Operators rinse the inside of a grinder with a hand-held hose at the front. The coolant arrives at the back. Design the pipe that brings it over the roof.

Heights are from the roof's top face, depths from its front edge; the roof is 1,300 mm deep. Both connections have G1/2 female threads and face upward, in one vertical plane. The supply fitting takes the pipe's end 1,340 mm behind the front edge and 145 mm below the roof's top. The hose coupler takes the other end 66 mm in front of the edge and 47 mm below the top. A rubber flap on the roof begins 12 mm to one side of that plane and must stay free.

The supply is a 10 mm hose at low pump pressure. People may tug on the front hose. Quantity: 25 a year.

Both ends lie in one plane and point down, so a single tube with two right-angle bends does the job without a joint on the roof.

I use mild steel tube of 21.3 mm with a 2.6 mm wall. The G1/2 thread can be cut straight onto it and still leaves about 1.3 mm of wall. The 16 mm bore is wider than the supply hose, so the pipe does not throttle the flow. Its radius of 10.65 mm stays clear of the rubber flap.

The pipe lies directly on the roof, where it can be welded down; a tug on the front hose then goes into the roof, and does not reach the supply fitting at the back. The bend radius is 36 mm. It leaves nearly 22 mm of straight tube at the short front leg, enough for an 18 mm thread.

The tube is bent first, with a longer front leg for the bender to grip. Then both ends are cut to length and threaded with a plain round die, which needs no room for a guide between thread and bend.

The model, in OpenSCAD:

```openscad
// Wash pipe, in the machine's coordinates: the roof's top face is at z = 2125,
// its front edge at y = -640, and y runs toward the back.

$fn = 96;
eps = 0.01;

SHEET = 3;
ROOF_Z = 2122;
WASH_AT = [706, -706];
WASH_D = 21.3;
WASH_END = 2078;
WASH_INLET = [700, 1980];   // y, z
WASH_R = 36;                // bend radius, on the centre line
WASH_WALL = 2.6;

WASH_Z = ROOF_Z + SHEET + WASH_D / 2;

// Quarter bend in the YZ plane about the given centre, from angle a.
module bend(y, z, a, d) {
    translate([WASH_AT[0], y, z])
        rotate([90, 0, 90])
            rotate([0, 0, a])
                rotate_extrude(angle = 90)
                    translate([WASH_R, 0])
                        circle(d = d);
}

// Upright leg from z up into its bend.
module leg(y, z, d) {
    translate([WASH_AT[0], y, z])
        cylinder(d = d, h = WASH_Z - WASH_R - z + eps);
}

// Rod along the wash run, with both ends lengthened by extra.
module bent(d, extra = 0) {
    y0 = WASH_AT[1] + WASH_R;
    y1 = WASH_INLET[0] - WASH_R;

    leg(WASH_INLET[0], WASH_INLET[1] - extra, d);
    bend(y1, WASH_Z - WASH_R, 0, d);
    translate([WASH_AT[0], y0 - eps, WASH_Z])
        rotate([-90, 0, 0])
            cylinder(d = d, h = y1 - y0 + 2 * eps);
    bend(y0, WASH_Z - WASH_R, 90, d);
    leg(WASH_AT[1], WASH_END - extra, d);
}

module pipe() {
    difference() {
        bent(WASH_D);
        bent(WASH_D - 2 * WASH_WALL, extra = 1);
    }
}

pipe();
```
